A short mast on an aircraft's tail carries a compass and folds down for transport. This piece locks its hinge upright, by hand and without coming loose from the mast.

Heights are from the shoulder of the fixed base, which is 8 mm across. Above it the base is a stub of 5.95 mm with a domed top that ends at 7.2. The hinge pin crosses at 4.2. The mast's lower end is 6 mm thick with an outside thread, M6 x 0.75, from 7.5 to 16.5; above that it is a 4 mm rod. From 37 mm up a cable is bonded to the rod.

A knock of 5 N at the mast's head, 65 mm above the pin, must not fold it. The compass sits near the head, so keep iron away. 400 a year.

The hinge is locked if one stiff tube covers both halves, so I turn a sleeve that screws down over the joint. 6061-T6 keeps iron away from the compass.

The lower 8 mm are bored to 6.1 mm and slip over the 5.95 mm stub; the upper 8 mm carry the M6 x 0.75 thread. Screwed down, it meets the base's shoulder. The knock is 5 N x 65 mm = 0.33 N m, which the skirt takes as a couple of about 80 N over the stub's 4.2 mm of straight length.

Ten turns lift it by 7.5 mm, just past the dome, and the mast is free. A millimetre of thread is then still engaged, so the sleeve stays on the mast, and its top at 23.5 mm is well below the cable.

It is 8 mm across, like the shoulder, and 16 long, with a tapered top and two shallow grooves.

The model, in build123d:

```python
"""Mast sleeve."""

from build123d import *

KNUCKLE_D = 6
SLEEVE_D, SLEEVE_H, SLEEVE_SKIRT, SLEEVE_BORE = 8, 16, 8, 6.1
SLEEVE_RINGS, SLEEVE_RING = (5, 10), (1, 0.25)  # two grooves: width, depth


def outline(points, plane=Plane.XY, corner=0):
    with BuildSketch(plane) as sketch:
        with BuildLine():
            Polyline(*points, close=True)
        make_face()
        if corner:
            fillet(sketch.vertices(), corner)
    return sketch.sketch


def half_section(points):
    return outline(points, Plane.XZ)


def ring(outside, bore, height, foot=0):
    with BuildPart() as part:
        with BuildSketch(Plane.XY.offset(foot)):
            Circle(outside / 2)
            Circle(bore / 2, mode=Mode.SUBTRACT)
        extrude(amount=height)
    return part.part


SLEEVE_OUTSIDE = [(SLEEVE_D / 2, 0), (SLEEVE_D / 2, SLEEVE_H - 3), (SLEEVE_D / 2 - 0.5, SLEEVE_H)]

with BuildPart() as part:
    revolve(half_section([(0, 0), *SLEEVE_OUTSIDE, (0, SLEEVE_H)]), Axis.Z)
    with Locations(-Plane.XY):
        CounterBoreHole(KNUCKLE_D / 2, SLEEVE_BORE / 2, SLEEVE_SKIRT)
    for z in SLEEVE_RINGS:
        add(ring(SLEEVE_D + 1, SLEEVE_D - 2 * SLEEVE_RING[1], SLEEVE_RING[0], z), mode=Mode.SUBTRACT)

result = part.part
```
